This part carries one side of a moving bridge on a laser cutting machine. Datum: mid length, centre line, plane of the guide seats; x along, z up.

- Two guides, 15 wide and 1,520 long, at y ±49; M4 screws every 60 mm, out to x ±750.
- Rack, 1,200 by 15: back at y −31.4, seat at z +2; M4 at y −25.4, every 120 mm, out to x ±540.
- Supports from below: M12 studs at x ±660 and ±720, y ±49.
- End stops on the top face, z +3: M6 at x ±681 and ±726, y 21.
- End plates at x ±765: M5 at y ±18, z −7.
- Connector panel on the face y +70: M5 at x −42 and 35, z −7.
- Loads: 465 N rolling, 1,400 N along the rack, 2 kN on a stop.
- 80 a year.

Guides and rack must run parallel over 1.5 m, so I want all their seats cut in one set-up. A sawn 6061 flat, 1,530 by 140 by 20 mm, allows that.

Each guide lies in a groove 3 mm deep and 17 wide. It is pressed against the outer wall, and the spare 2 mm is on the inside. The rack's groove is only 1 mm deep, which puts its seat 2 mm above the guides'.

The studs screw into 17 mm of thread under the guides, midway between guide screws, so neither pattern cuts into the other. The guide screws' threads are 9 mm deep.

Thickness is the compromise. Over the 1,320 mm between inner studs, 465 N would bend the bar alone by 1.0 mm with clamped ends and 3.8 mm with pinned ones. The steel guides stiffen it, but the sag has to be measured.

CAD program (CadQuery, mm):

```python
"""Rail base. Here z = 0 is the underside of the bar, 17 below the brief's datum, the plane of the guide seats; x and y are the brief's."""

import math
import cadquery as cq

TRAVEL = 1000
OVERRUN = 15
STROKE = TRAVEL + 2 * OVERRUN
STUD_X = 690
TRACK_W, BASE_T = 140, 20
RAIL_LENGTH = 1530
GUIDE, GUIDE_PITCH, GUIDE_Y, GUIDE_SEAT, SEAT_W = 15, 60, 49, 17, 17  # size 15 profile guides against a shoulder
RAIL_GUIDE = 1520
MODULE = 1.5
TEETH = 30
TOOTH_PITCH = 5
PITCH_R = TEETH * TOOTH_PITCH / 2 / math.pi
PINION_Y = 6
RACK_LENGTH = 1200
RACK_W = 15
RACK_SEAT = 19
RACK_PITCH = 120
RACK_HOLE = 6
RACK_BACK = round(PINION_Y - PITCH_R + MODULE - RACK_W, 1)
GANTRY_LENGTH = 286
SWITCH_Y = 21
SHOCK_STROKE = 14
SHOCK_REACH = SHOCK_STROKE - 1  # the striker lands on the end stop before the absorber bottoms
STOP_SCREWS = (10, 55)
PANEL_X = 70
PANEL_SCREWS = (-112, -35)
COARSE = {3: 0.5, 4: 0.7, 5: 0.8, 6: 1, 12: 1.75}


def row(count, pitch, middle=0):
    return [middle + (k - (count - 1) / 2) * pitch for k in range(count)]


def level(z):
    return cq.Plane(origin=(0, 0, z), xDir=(1, 0, 0), normal=(0, 0, 1))


def tapped(d, points, plane, depth):
    """Blind threads sunk from a plane; a blind thread's core runs three pitches on."""
    pitch = COARSE[d]
    threads = cq.Workplane(plane).pushPoints(points).circle(d / 2).extrude(-depth)
    cores = cq.Workplane(plane).pushPoints(points).circle((d - pitch) / 2).extrude(-(depth + 3 * pitch))
    return threads.union(cores)


GUIDE_STATIONS = row(RAIL_GUIDE // GUIDE_PITCH + 1, GUIDE_PITCH)
RACK_STATIONS = row(RACK_LENGTH // RACK_PITCH, RACK_PITCH)
END_SCREWS = row(2, 36)
STOP_X = (STROKE + GANTRY_LENGTH) / 2 + SHOCK_REACH

LEFT_END = cq.Plane(origin=(-RAIL_LENGTH / 2, 0, BASE_T / 2), xDir=(0, 1, 0), normal=(-1, 0, 0))
RIGHT_END = cq.Plane(origin=(RAIL_LENGTH / 2, 0, BASE_T / 2), xDir=(0, 1, 0), normal=(1, 0, 0))
PANEL_SIDE = cq.Plane(origin=(0, TRACK_W / 2, BASE_T / 2), xDir=(1, 0, 0), normal=(0, 1, 0))

RAIL_HOLES = {
    "guide screws": tapped(4, [(x, y) for y in (-GUIDE_Y, GUIDE_Y) for x in GUIDE_STATIONS], level(GUIDE_SEAT), 9),
    "rack screws": tapped(4, [(x, RACK_BACK + RACK_HOLE) for x in RACK_STATIONS], level(RACK_SEAT), 10),
    "left end": tapped(5, [(y, 0) for y in END_SCREWS], LEFT_END, 14),
    "right end": tapped(5, [(y, 0) for y in END_SCREWS], RIGHT_END, 14),
    "panel": tapped(5, [(PANEL_X + x, 0) for x in PANEL_SCREWS], PANEL_SIDE, 14),  # on the near rail, one takes the earth screw
    "end stops": tapped(6, [(s * (STOP_X + x), SWITCH_Y) for s in (-1, 1) for x in STOP_SCREWS], level(BASE_T), 13.5),
}
STUDS = [(u, y) for x in (-STUD_X, STUD_X) for u in row(2, GUIDE_PITCH, x) for y in (-GUIDE_Y, GUIDE_Y)]
SEATS = [(-GUIDE_Y - GUIDE / 2, GUIDE_SEAT), (GUIDE_Y + GUIDE / 2 - SEAT_W, GUIDE_SEAT), (RACK_BACK, RACK_SEAT)]  # near wall and floor of each groove

part = cq.Workplane("XY").box(RAIL_LENGTH, TRACK_W, BASE_T, centered=(True, True, False))
for y, floor in SEATS:
    groove = cq.Workplane("XY").box(RAIL_LENGTH, SEAT_W, BASE_T - floor, centered=(True, False, False))
    part = part.cut(groove.translate((0, y, floor)))

part = part.cut(cq.Workplane("XY").pushPoints(STUDS).circle(12 / 2).extrude(BASE_T))
for holes in RAIL_HOLES.values():
    part = part.cut(holes)

result = part
```
